Body section of a hobby servo, between a top and a bottom cover; 300,000 a year. Datum: middle of the servo's underside, y toward the lead, z up, mm.

- Covers meet it at z 3 (40.8 x 20.1) and z 23.1 (19.75 x 40.45, recess 17.95 x 38.65); the top one must be centred.
- 2 mm screws pass through at (±7.35, ±17.9).
- Motor 17 x 18 at y -9.8, face at z 20.4, nose 5 x 1.2, two M1.6 threads 11 apart along x. Its pinion, 3.54 across, reaches z 23.6.
- Bearing 9 x 3 at y 10.2, top at z 21.7, 89 N sideways.
- 1.5 mm pins at y -0.8 (from z 20.5) and y -10.25 (from z 25.5).
- Gear on the first pin: 15.7 across, from z 22.1. The second pin's gear rests at z 27.8; below, it is 16 across from z 23.6, with a 7.8 hollow.
- Potentiometer 13 x 5 under the bearing, bush 4 x 1.1, face at z 17.6. A tab 1.6 wide on its rim points to the lead; a 2 x 5 thread-forming screw at (4.2, 2.9), with a washer head 6 across, clamps its back.
- Board 17.5 wide, top at z 10, held from below by the bottom cover's posts at (±7.6, 1.2) and (±7.6, 13.2).
- Lead grommet through the lead end, z 3.2, its neck squeezed to 7 x 3.4.

Nearly everything hangs from one level, so the part is a box with a deck 1.1 mm thick, its top at z 21.7. Glass-filled nylon, injection moulded, holds the pressed pins and bearing. The walls are 1.05 mm and lean in by 0.5 degrees for release.

The second pin stands almost over the motor's axis, so it can't reach the deck. A 7 mm tower carries it, hollow underneath for the pinion, with 1.2 mm of plastic between pinion room and pin seat. One side is cut away so that the first gear can drop past.

The bearing sits in a cup with four crush ribs, which take up moulding scatter; its shoulder touches only the outer ring. The potentiometer's pocket hangs around the cup, and its bush has 0.15 mm of play, so that the shaft finds the bearing's axis before the body is clamped.

At the top, a spigot 0.8 mm high with eight ribs centres the cover. The screw channels are cored from both ends, which keeps the core pins short.

The model, in CadQuery:

```python
"""Middle case."""

import math
import cadquery as cq

LENGTH = 40.8
WIDTH = 20.1
LOWER_SEAM, UPPER_SEAM = 3, 23.1
CORNER_R = 1.3
DRAFT = 0.5
SLOPE = math.tan(math.radians(DRAFT))
TAPER = (UPPER_SEAM - LOWER_SEAM) * SLOPE  # each wall of the middle case leans in by this much
WALL = 1.05
LIP = 0.65
LIP_HIGH = 0.8
LIP_ANGLE = 5
REBATE, SPIGOT_PLAY = 0.15, 0.03  # the upper lip is a fitted spigot in a rebate of the top cover
LEAD_IN, BLEND = 0.3, 0.4  # chamfer of seats, radius of inside corners
OUTPUT_Y = 10.2
# stages: module, pinion, wheel, shift (+ on the pinion, - on the wheel), pressure angle, addendum
STAGE_1 = (0.3, 9, 51, 0.4, 20, 1)  # the finest hob is module 0.3
STAGE_2 = (0.3, 11, 52, 0.35, 20, 0.95)
STAGE_3 = (0.45, 10, 32, 0.3, 25, 0.9)  # the two loaded stages have stub teeth with broad roots
STAGE_4 = (0.55, 10, 30, 0.3, 25, 0.9)
TIP_ROOM = 0.25  # between a wheel and the case


def centres(stage):
    module, pinion, wheel = stage[:3]
    return module * (pinion + wheel) / 2


def wheel_tip(stage):
    module, _, wheel, shift, _, addendum = stage
    return module * (wheel / 2 + addendum - shift)


MIDDLE_Y = OUTPUT_Y - centres(STAGE_4)
OUTER_Y = MIDDLE_Y - centres(STAGE_3)
MOTOR_Y = MIDDLE_Y - centres(STAGE_1)
WHEEL_1_Z = (22.1, 23.1)
PIN_D = 1.5
PIN_PRESS = 0.015
PIN_BOSS_D = 3.6
OUTER_SEAT_Z = 25.2
CASE_GATE_D = 1.1
GATE_SINK = 0.2
CASE_GATE_AT = (0, OUTER_Y - 2.3)
DECK_Z, DECK_WALL = (20.4, 21.7), 1.1  # the pads under the deck, its top
TOWER_D, TOWER_TOP = 7, 27.8
PINION_ROOM_D, PINION_ROOM_TOP = 4.2, 24
WHEEL_1_ROOM_R = 8.05
RIB, PARTITION_TIE = 1, 5.5
SPIGOT_RIB_YS, SPIGOT_RIB_X = (-3, 13), 3  # ribs that centre the top cover: on the sides, on the ends
LOWER_BEARING = (5, 9, 3)  # MR95ZZ
LOWER_BEARING_Z = DECK_Z[1] - LOWER_BEARING[2]
SEAT_PLAY, RING_RELIEF = 0.04, 0.15
CRUSH_RIBS, CRUSH_D = 4, 0.5  # ribs in seats and on journals
PRESSED, PUSHED = 0.1, 0.04  # interference across the ribs: for the press, for a push by hand
MOTOR_D = 17
MOTOR_NOSE_D = 5
MOTOR_SCREW_PITCH = 11
MOTOR_PLAY = 0.03  # round its nose
POT_D, POT_HIGH, POT_BUSH_D, POT_BUSH = 13, 5, 4, 1.1
POT_TAB = 1.6
POT_SCREW_R, POT_SCREW_ANGLE, POT_RIBS = 8.4, -60, 3
POT_PLAY = 0.15  # round its bush: it finds the output's axis by its shaft before it is clamped
POT_PROUD = 0.1  # its back stands out of the pocket, so that the screw's head clamps it
POT_Z = LOWER_BEARING_Z - POT_BUSH
POT_BACK = POT_Z - POT_HIGH
POT_SCREW_AT = (POT_SCREW_R * math.cos(math.radians(POT_SCREW_ANGLE)), OUTPUT_Y + POT_SCREW_R * math.sin(math.radians(POT_SCREW_ANGLE)))
SCREW_PITCH, BOSS_R = (14.7, 35.8), 2
SCREW_D = 2
PILOT_D = 1.7
CLEAR_D = 2.2
MOTOR_SCREW_D = 1.6
MOTOR_HEAD = (3.2, 1.3)
SCREW_PLACES = [(sx * SCREW_PITCH[0] / 2, sy * SCREW_PITCH[1] / 2) for sx in (-1, 1) for sy in (-1, 1)]
BOARD_Z = 9
BOARD_THICK = 1
POST_X = 7.6
POST_YS = (1.2, 13.2)
LEAD_Z = 3.2
NECK = (7, 3.4)


def post(at, z0, z1, d0, d1=None):
    """A round boss or hole on the upright through at: d0 across at z0, d1 at z1."""
    foot, way = cq.Vector(at[0], at[1], z0), cq.Vector(0, 0, z1 - z0)
    if d1 is None:
        solid = cq.Solid.makeCylinder(d0 / 2, abs(z1 - z0), foot, way)
    else:
        solid = cq.Solid.makeCone(d0 / 2, d1 / 2, abs(z1 - z0), foot, way)
    return cq.Workplane(obj=solid)


def drafted(d, high):
    """The diameter that d has grown to over that height of draft."""
    return d + 2 * high * SLOPE


def hole(at, mouth, floor, d, lead_in=LEAD_IN, tapered=False):
    """A cored hole, d across at its floor, with a lead-in at its mouth."""
    wide = drafted(d, abs(floor - mouth)) if tapered else d
    lead = post(at, mouth, mouth + math.copysign(lead_in + 0.1, floor - mouth), wide + 2 * lead_in, wide - 0.2)
    return post(at, mouth, floor, wide, d if tapered else None).union(lead)


def crush_rib(mouth, floor, ramp=LEAD_IN):
    """A half-sunk round rib that starts with a ramp."""
    step = math.copysign(ramp, floor - mouth)
    return post((0, 0), mouth + step, floor, CRUSH_D).union(post((0, 0), mouth + step, mouth, CRUSH_D, CRUSH_D / 2))


def bay(z, high, inset, boss_r, angle=DRAFT):
    """The room inside the case from height z up: its plan less the four screw bosses; its walls lean in by angle."""
    grow = high * math.tan(math.radians(angle))
    bosses = (
        cq.Sketch()
        .push([(x + math.copysign(boss_r, x), y + math.copysign(boss_r, y)) for x, y in SCREW_PLACES])
        .rect(4 * boss_r + 2 * grow, 4 * boss_r + 2 * grow)
        .reset()
        .vertices()
        .fillet(boss_r + grow)
    )
    return (
        cq.Workplane("XY", origin=(0, 0, z))
        .rect(WIDTH - 2 * inset, LENGTH - 2 * inset)
        .extrude(high, taper=angle)
        .cut(cq.Workplane("XY", origin=(0, 0, z + high)).placeSketch(bosses).extrude(-high, taper=angle))
    )


under, deck = DECK_Z
output, middle, outer, motor = (0, OUTPUT_Y), (0, MIDDLE_Y), (0, OUTER_Y), (0, MOTOR_Y)
ceiling, ledge_z = deck - DECK_WALL, BOARD_Z + BOARD_THICK
lip_inset, lip_boss_r, lip_top = TAPER + WALL - REBATE + SPIGOT_PLAY, BOSS_R - REBATE + SPIGOT_PLAY, UPPER_SEAM + LIP_HIGH
pocket_z = POT_BACK + POT_PROUD

room = bay(LOWER_SEAM, ceiling - LOWER_SEAM, WALL, BOSS_R).faces(">Z").edges().fillet(BLEND)

# carries the outer pin over the motor pinion; gear 1 drops past its hollow side
tower = post(outer, deck, TOWER_TOP, TOWER_D, TOWER_D - 0.2).cut(
    post(middle, deck, TOWER_TOP, 2 * WHEEL_1_ROOM_R, 2 * WHEEL_1_ROOM_R + 0.1)
)

# wall between motor and board, tied to both sides
high = ceiling - ledge_z
lean = 1.2 * high
motor_room_d = MOTOR_D + 0.5
tie_y = MOTOR_Y + PARTITION_TIE + RIB / 2
tie = (
    cq.Workplane("XY", origin=(0, tie_y, ceiling))
    .rect(drafted(WIDTH - WALL - TAPER, lean), drafted(RIB, lean))
    .extrude(-high, taper=1.2 * DRAFT)
)
ribs = (
    post(motor, ledge_z, ceiling, motor_room_d + 2 * RIB, drafted(motor_room_d + 2 * RIB, lean))
    .intersect(cq.Workplane("XY", origin=(0, tie_y, 0)).box(WIDTH, WIDTH, TOWER_TOP, centered=(True, False, False)))
    .union(tie)
    .cut(post(motor, ledge_z, ceiling, motor_room_d, drafted(motor_room_d, -lean)))
)

# pocket of the potentiometer, with a slot for its tab and the boss of its screw
slot = (
    cq.Workplane("XY", origin=(0, OUTPUT_Y + POT_D / 2, POT_BACK))
    .rect(POT_TAB + 0.2, 4 * RIB)
    .extrude(POT_HIGH, taper=DRAFT)
)
ribs = (
    ribs.union(post(output, pocket_z, ceiling, POT_D + 0.3 + 2 * RIB, POT_D + 0.5 + 2 * RIB))
    .union(post(POT_SCREW_AT, pocket_z, ceiling, 2 * SCREW_D, 2 * SCREW_D + 0.2))
    .cut(post(output, pocket_z, ceiling, POT_D + 0.4, POT_D + 0.25))
    .cut(slot)
)

# cup of the lower bearing, tied to the pocket by ribs; the potentiometer's face lies on both
cup_d = LOWER_BEARING[1] + 2 * DECK_WALL
cup_ribs = (
    cq.Workplane("XY", origin=(*output, POT_Z))
    .polarArray(POT_D / 2 - RIB / 4, POT_SCREW_ANGLE, 360, POT_RIBS)
    .rect(2 * RIB, RIB)
    .extrude(ceiling - POT_Z)
)
ribs = ribs.union(post(output, POT_Z, ceiling, cup_d, cup_d + 0.1)).union(cup_ribs)

# pads for the motor's face and the middle pin
motor_pad = (
    cq.Workplane("XY", origin=(*motor, under))
    .slot2D(MOTOR_SCREW_PITCH + MOTOR_HEAD[0] + RIB, MOTOR_HEAD[0] + RIB)
    .extrude(ceiling - under)
)
ribs = (
    ribs.union(motor_pad)
    .union(post(motor, under, ceiling, MOTOR_NOSE_D + 3))
    .union(post(middle, under, ceiling, PIN_BOSS_D))
)

# ledges of the board
ledges = (
    cq.Workplane("XY", origin=(0, 0, ceiling))
    .pushPoints([(side * (POST_X + 0.8), y) for side in (-1, 1) for y in POST_YS])
    .rect(drafted(2, high), drafted(RIB, high))
    .extrude(-high, taper=DRAFT)
)
ribs = ribs.union(ledges)

outline = cq.Sketch().rect(WIDTH, LENGTH).vertices().fillet(CORNER_R)
case = (
    cq.Workplane("XY", origin=(0, 0, LOWER_SEAM))
    .placeSketch(outline)
    .extrude(UPPER_SEAM - LOWER_SEAM, taper=DRAFT)
)

# spigot of the upper seam with the ribs that centre the top cover, and the sunken gear deck
spigot_rib = crush_rib(lip_top, UPPER_SEAM).val()
rib_inset = lip_inset - SPIGOT_PLAY + (CRUSH_D - PUSHED) / 2
rib_places = [(side * (WIDTH / 2 - rib_inset), y) for side in (-1, 1) for y in SPIGOT_RIB_YS]
rib_places += [(sx * SPIGOT_RIB_X, sy * (LENGTH / 2 - rib_inset)) for sx in (-1, 1) for sy in (-1, 1)]
case = (
    case.union(bay(UPPER_SEAM, LIP_HIGH, lip_inset, lip_boss_r, LIP_ANGLE))
    .union(cq.Workplane("XY").pushPoints(rib_places).eachpoint(lambda loc: spigot_rib.moved(loc)))
    .cut(bay(deck, lip_top - deck, lip_inset + LIP, lip_boss_r + LIP, 0))
    .cut(post(outer, deck, lip_top, 2 * (wheel_tip(STAGE_2) + TIP_ROOM)))
    .cut(room)
    .union(tower)
    .union(ribs)
)

# dimple in the top of the tower, with what is left of its gate
dimple_z = TOWER_TOP - GATE_SINK
case = case.cut(post(CASE_GATE_AT, TOWER_TOP, dimple_z, CASE_GATE_D + 0.8, CASE_GATE_D + 0.6)).union(
    post(CASE_GATE_AT, dimple_z, (TOWER_TOP + dimple_z) / 2, CASE_GATE_D)
)

# seats of the gear pins, deeper than the longest pin
case = (
    case.union(post(middle, deck, WHEEL_1_Z[0], PIN_BOSS_D))
    .cut(hole(middle, WHEEL_1_Z[0], under, PIN_D - PIN_PRESS, 0.1))
    .cut(hole(outer, TOWER_TOP, OUTER_SEAT_Z, PIN_D - PIN_PRESS, 0.1))
)

# motor: nose, pinion and two screws
case = case.cut(hole(motor, under, deck, MOTOR_NOSE_D + MOTOR_PLAY)).cut(
    post(motor, under, PINION_ROOM_TOP, PINION_ROOM_D + 0.2, PINION_ROOM_D)
)
for side in (-1, 1):
    case = case.cut(post((side * MOTOR_SCREW_PITCH / 2, MOTOR_Y), under, deck, MOTOR_SCREW_D + 0.2))

# seat of the lower bearing: its shoulder stops the outer ring only
seat_rib = crush_rib(deck - 1.1 * LEAD_IN, LOWER_BEARING_Z).val()
seat_ribs = (
    cq.Workplane("XY", origin=(*output, 0))
    .polarArray((LOWER_BEARING[1] + CRUSH_D - PRESSED) / 2, 180 / CRUSH_RIBS, 360, CRUSH_RIBS)
    .eachpoint(lambda loc: seat_rib.moved(loc), useLocalCoordinates=True)
)
case = (
    case.cut(hole(output, deck, LOWER_BEARING_Z, LOWER_BEARING[1] + SEAT_PLAY))
    .union(seat_ribs)
    .cut(post(output, LOWER_BEARING_Z, LOWER_BEARING_Z - RING_RELIEF, LOWER_BEARING[1] - 1.4))
)

# potentiometer: bush and screw
case = case.cut(hole(output, POT_Z, LOWER_BEARING_Z, POT_BUSH_D + POT_PLAY)).cut(
    hole(POT_SCREW_AT, pocket_z, ceiling, PILOT_D - 0.1, 0.2, tapered=True)
)

# screw channels, cored from both ends
for at in SCREW_PLACES:
    for mouth in (LOWER_SEAM, UPPER_SEAM):
        case = case.cut(hole(at, mouth, (LOWER_SEAM + UPPER_SEAM) / 2, CLEAR_D, 0.15, tapered=True))

# notch for the grommet
notch = (
    cq.Workplane("XZ", origin=(0, LENGTH / 2 + 1, LEAD_Z))
    .rect(*NECK)
    .extrude(WALL + 2)
    .edges("|Y")
    .fillet(0.8)
)
case = case.cut(notch)

result = case
```
